- Shrouds a small underwater thruster that blows outward at the vehicle's flank, and keeps fingers and cords from its blades.
- Datum: shaft axis; z runs inboard, in mm. Water leaves towards −z.
- Propeller: 52 across, blades z 12 to 23; hub 31.4 across, from z 2.
- Motor: hangs on four arms at 45° to the vertical, at z 35. Their 5.6 round ends reach radius 27 and take 2.2 screws from outside.
- Support: a level shelf 34 below the axis; M3 screws come up through it at z 10 and 26, and are undone for service.
- Inlet piece: starts at z 40.3 with a 55 throat.
- Outboard: a guard sheet at z −13 with a window 56 wide.
- Grit that passes the 3.8 mm inlet slots must get out again.
- Thrust 8 N, pool water, four a year.

Shroud and finger guard can be one piece if it is sintered: the powder carries the dome while it builds, and four a year pay for no mould. PA12 is tough enough for knocks at the pool's edge.

The bore is 54 mm, which leaves 1 mm at the blade tips and meets the motor's arms. The duct is 40 mm long and ends 0.3 mm before the inlet piece. A dome 15 mm high closes the outlet and stands in the guard's window. Its hexagonal cells are 4.1 mm across, wider than the 3.8 mm slots, so grit that enters can leave. At 5 mm pitch they leave (4.1/5)² = 67% open. The bore widens to 58 mm under the dome for more outlet area.

A flat pad below takes two M3 threaded inserts, since threads cut in nylon would wear with repeated service. Four screw seats are sunk into the wall at z 35.

The part in CadQuery (millimetres):

```python
"""Sway duct. Z runs inboard along the shaft, and X points down."""

from math import cos, radians, sin
import cadquery as cq

CLEAR = {2: 2.4, 2.2: 2.5, 2.5: 2.9, 2.9: 3.2, 3: 3.4, 4: 4.5, 5: 5.5}
EDGE = 0.5  # lead-in chamfer
DUCT_D, DUCT_BORE, DUCT_L, DUCT_LIP, DUCT_TAIL_D = 62, 54, 40, 1.8, 60
PAD_R, PAD_W, PAD_Z, PAD_SCREWS = 34, 14, (4, 32), (10, 26)
GUARD_H, GUARD_T, GUARD_HOLE, GUARD_PITCH, GUARD_FIELD = 15, 4, 4.1, 5, 26.5  # a sway thruster blows out through the honeycomb of its dome
STRUT_Z = 35
STRUT_SEAT_R = 29.3


def polar(r, angle):
    return r * cos(radians(angle)), r * sin(radians(angle))


INSERT_D, INSERT_L = 4, 4


def make_sway_duct():
    lip, throat = DUCT_D / 2 - DUCT_LIP, 8
    outside = (
        cq.Workplane("XZ")
        .moveTo(0, -GUARD_H)
        .ellipseArc(DUCT_D / 2, GUARD_H, -90, 0)
        .lineTo(DUCT_D / 2, DUCT_L / 2)
        .lineTo(DUCT_TAIL_D / 2, DUCT_L)
        .lineTo(0, DUCT_L)
        .close()
        .revolve(360, (0, 0, 0), (0, 1, 0))
    )
    inside = (
        cq.Workplane("XZ")
        .moveTo(0, GUARD_T - GUARD_H)
        .ellipseArc(lip, GUARD_H - GUARD_T, -90, 0)
        .radiusArc((DUCT_BORE / 2, throat), 18)
        .lineTo(DUCT_BORE / 2, DUCT_L - EDGE)
        .lineTo(DUCT_BORE / 2 + EDGE, DUCT_L)
        .lineTo(0, DUCT_L)
        .close()
        .revolve(360, (0, 0, 0), (0, 1, 0))
    )
    part = outside.cut(inside)

    strut_seat = (
        cq.Workplane("YZ", origin=(STRUT_SEAT_R - 4, 0, STRUT_Z))
        .circle(CLEAR[2.2] / 2)
        .extrude(4)
        .faces(">X")
        .workplane()
        .circle(2.4)
        .extrude(4)
    )
    for k in range(4):
        part = part.cut(strut_seat.rotate((0, 0, 0), (0, 0, 1), 45 + 90 * k))

    root = DUCT_BORE / 2 + 1.5
    pad = (
        cq.Workplane("YZ", origin=(PAD_R, 0, sum(PAD_Z) / 2))
        .rect(PAD_W, PAD_Z[1] - PAD_Z[0])
        .extrude(root - PAD_R)
        .edges("|X")
        .fillet(4)
    )
    inserts = (
        cq.Workplane("YZ", origin=(PAD_R, 0, 0))
        .pushPoints([(0, z) for z in PAD_SCREWS])
        .circle(INSERT_D / 2)
        .extrude(-(INSERT_L + 1.2))
    )
    part = part.union(pad).cut(inserts)

    a, b = cq.Vector(GUARD_PITCH, 0, 0), cq.Vector(*polar(GUARD_PITCH, 60), 0)
    grid = [a * i + b * j for i in range(-6, 7) for j in range(-6, 7)]
    corner_r = GUARD_HOLE / 2 / cos(radians(30))
    cell = (
        cq.Workplane("XY")
        .polyline([polar(corner_r, 30 + 60 * k) for k in range(6)])
        .close()
        .extrude(-GUARD_H)
        .val()
    )
    honeycomb = (
        cq.Workplane("XY", origin=(0, 0, -1))
        .pushPoints([(at.x, at.y) for at in grid if at.Length <= GUARD_FIELD])
        .eachpoint(lambda loc: cell.moved(loc), useLocalCoordinates=True)
    )
    return part.cut(honeycomb)


result = make_sway_duct()
```
